A shield-shaped cover closes the cable box at the back of a robot arm, and the upright joint between the two castings must keep out coolant jets at 0 to 45 °C. From the centreline and the floor, the joint's outline runs smoothly through (±52, 6), (±60, 14), (±70, 45), (±80, 90), (±84, 132), (±79, 162), (±64, 188) and (±48, 204) mm, closed by nearly flat arcs at top and bottom; the box's rim is 9 mm wide and the cover's 5 mm, with bosses at least 12 mm across round screws at (±38, 197), (±77, 128) and (±47, 14). Those screws have 5 mm shoulders that hold the faces 0.8 mm apart. The cables inside need the opening clear, and we build 400 arms a year.

Flat faces at a fixed gap call for a flat gasket. I use 1 mm nitrile, which the 0.8 mm gap squeezes by a fifth, and cut it with a steel-rule die.

The outer edge stays 0.5 mm inside the castings' outline, so that it does not show. The inner edge follows the box's rim, 9 mm in. The cover's narrower rim does the squeezing, while the extra width makes the long loop easier to handle and lay.

The screws need more than that strip. At (±77, 128) the far edge of a 5.6 mm hole lies about 9.8 mm from the outline and would break through the inner edge. Each hole therefore gets an ear of 6 mm radius, which leaves 3.2 mm of rubber on its inner side and matches the 12 mm bosses. Between the ears the opening stays as wide as the box.

The model, in OpenSCAD:

```openscad
// Rear gasket, laid flat: x runs across from the centreline, y up from the floor, and z through the sheet.

$fn = 96;

LEFT = 1;  // the two sides of the centreline
RIGHT = -1;
GASKET_SHEET = 1;
GASKET_HOLE = 5.6;
BOX_WALL = 9;
BOX_TOP = [48, 204];
BOX_BOTTOM = [52, 6];
BOX_FLANK = [[64, 188], [79, 162], [84, 132], [80, 90], [70, 45], [60, 14]];
BOX_SCREWS = [for (p = [[38, 197], [77, 128], [47, 14]], side = [LEFT, RIGHT]) [side * p.x, p.y]];
BOX_CROWN = 1.5;  // rise of the arcs that close the top and the bottom
EAR = 6;
STEPS = 24;  // facets in each span of a curve
eps = 0.1;

function reversed(v) = [for (k = [len(v) - 1:-1:0]) v[k]];

function toward(u, v) = u == v ? [0, 0] : (v - u) / ((v - u) * (v - u));

// The points of an open anticlockwise line, each moved inward.
function drawn_in(points, by) = [
    for (k = [0:len(points) - 1])
        let (
            p = points[k],
            sum = toward(points[max(k - 1, 0)], p) + toward(p, points[min(k + 1, len(points) - 1)]),
            way = sum / norm(sum)
        )
        p + by * [-way.y, way.x]
];

// Distance along the chords to point k.
function chord(p, k) = k == 0 ? 0 : chord(p, k - 1) + norm(p[k] - p[k - 1]);

// Slope at the first of four points, on the cubic through them.
function end_slope(p, t) =
    let (
        a = (p[1] - p[0]) / (t[1] - t[0]),
        b = (p[2] - p[1]) / (t[2] - t[1]),
        c = (p[3] - p[2]) / (t[3] - t[2]),
        ab = (b - a) / (t[2] - t[0]),
        bc = (c - b) / (t[3] - t[1]),
        abc = (bc - ab) / (t[3] - t[0])
    )
    a + ab * (t[0] - t[1]) + abc * (t[0] - t[1]) * (t[0] - t[2]);

// Forward sweep for the slopes: slope k = sweep[1] - sweep[0] * slope k + 1.
function sweep(p, t, k) =
    k == 0 ? [0, end_slope(p, t)] :
    let (
        last = sweep(p, t, k - 1),
        g = t[k] - t[k - 1],
        h = t[k + 1] - t[k],
        pivot = 2 * (g + h) - h * last[0],
        pull = 3 * (h / g * (p[k] - p[k - 1]) + g / h * (p[k + 1] - p[k]))
    )
    [g / pivot, (pull - h * last[1]) / pivot];

function slope(p, t, k) =
    k == len(p) - 1 ? end_slope(reversed(p), reversed(t)) :
    let (s = sweep(p, t, k))
    s[1] - s[0] * slope(p, t, k + 1);

// A smooth cubic spline through the points.
function spline(p) =
    let (
        n = len(p) - 1,
        t = [for (k = [0:n]) chord(p, k)],
        m = [for (k = [0:n]) slope(p, t, k)]
    )
    [
        for (k = [0:n - 1], i = [0:STEPS - 1])
            let (s = i / STEPS, h = t[k + 1] - t[k])
            (1 + 2 * s) * pow(1 - s, 2) * p[k]
                + s * pow(1 - s, 2) * h * m[k]
                + s * s * (3 - 2 * s) * p[k + 1]
                + s * s * (s - 1) * h * m[k + 1],
        p[n]
    ];

// The inner points of an arc across the centreline, from the given side to the other.
function crown(end, rise, side) =
    let (
        r = (end.x * end.x + rise * rise) / (2 * rise),
        half = 2 * atan(rise / end.x)
    )
    [
        for (k = [1:2 * STEPS - 1])
            let (a = side * half * (1 - k / STEPS))
            [r * sin(a), end.y + rise - r + r * cos(a)]
    ];

// The rear box's section.
module shield_line(wall = 0) {
    drawn = drawn_in([BOX_BOTTOM, each reversed(BOX_FLANK), BOX_TOP], wall);
    low = BOX_BOTTOM + [-wall / 2, wall];
    high = BOX_TOP + [-wall / 2, -wall];
    left = spline([low, for (k = [1:len(drawn) - 2]) drawn[k], high]);
    right = [for (p = reversed(left)) [-p.x, p.y]];
    polygon(concat(
        left,
        crown(high, BOX_CROWN, LEFT),
        right,
        crown(low, -BOX_CROWN, RIGHT)
    ));
}

module at_screws() {
    for (p = BOX_SCREWS)
        translate(p)
            children();
}

module gasket() {
    difference() {
        linear_extrude(GASKET_SHEET)
            difference() {
                shield_line(0.5);
                difference() {
                    shield_line(BOX_WALL);
                    at_screws() circle(EAR);  // an ear round each screw
                }
            }
        at_screws()
            translate([0, 0, -eps])
                cylinder(d = GASKET_HOLE, h = GASKET_SHEET + 2 * eps);
    }
}

gasket();
```
